- The plate hangs a standard hobby servo under a turntable, which the servo turns directly.
- Datum: the servo's shaft, which is the turntable's axis.
- Four M4 screws pass down at 49.5 mm radius, on the x and y axes. A 6 mm hexagon sleeve bears on the plate from above and a 7 mm nut from below.
- The servo is already on its horn when the plate is clamped, so the plate must be free to shift 0.3 mm in any direction.
- Servo case: 40.5 × 19.8 mm, centred at x = 10.25, rising through the plate. Its ears lie against the underside, with holes on 48 × 10 mm for M4 screws.
- A rib 1.4 mm wide and up to 2 mm high runs along the ears' upper face, 54.5 mm long overall.
- Load: 2.1 N m reaction at stall.
- Indoors; 1,000 a year.

The servo sets this plate's position, not the other way round. The four outer holes are 4.8 mm on M4 screws, which gives 0.4 mm of float each way. Once the nuts are tight, friction holds the plate: at stall each screw position carries 2.1 / 0.0495 / 4 = 11 N.

A flat 2 mm disc of 5052-H32 is enough, laser-cut with no second operation on its holes. At 120 mm diameter it leaves 8 mm of metal outside the screw holes.

The window is 41 × 20.3 mm, 0.25 mm clear of the case all round. A slot 56.5 × 2.5 mm through the same centre takes the ribs, so that the ears lie flat against the plate. Four 4.2 mm holes take the ear screws.

CAD program (build123d, mm):

```python
"""Servo plate."""

from math import cos, radians, sin
from build123d import *

M4_HOLE = 4.2
M4_FLOAT = 4.8
SHEET = 2
BEARING_D = 95
RING_D = 120
LEG_R = (BEARING_D + 4) / 2
WINDOW_PLAY, RIB_NOTCH = 0.25, (8, 2.5)
SERVO_L, SERVO_W, SERVO_OFF = 40.5, 19.8, 10.25
SEAT_L, SEAT_W = 48, 10  # standard servo seat, four holes on 48 x 10: the case keeps the M4 nuts from turning
EAR_HOLES = [(SERVO_OFF + a * SEAT_L / 2, b * SEAT_W / 2) for a in (-1, 1) for b in (-1, 1)]


def eyes(spots, d):
    with Locations(*spots):
        Circle(d / 2, mode=Mode.SUBTRACT)


def polar(r, angle):
    return r * cos(radians(angle)), r * sin(radians(angle))


def square_on(r):
    return [polar(r, a) for a in (0, 90, 180, 270)]


with BuildPart() as plate:
    with BuildSketch():
        Circle(RING_D / 2)
        eyes(square_on(LEG_R), M4_FLOAT)
        with Locations((SERVO_OFF, 0)):  # window, with notches for the ears' ribs
            RectangleRounded(SERVO_L + 2 * WINDOW_PLAY, SERVO_W + 2 * WINDOW_PLAY, 1, mode=Mode.SUBTRACT)
            SlotOverall(SERVO_L + 2 * RIB_NOTCH[0], RIB_NOTCH[1], mode=Mode.SUBTRACT)
        eyes(EAR_HOLES, M4_HOLE)
    extrude(amount=SHEET)

result = plate.part
```
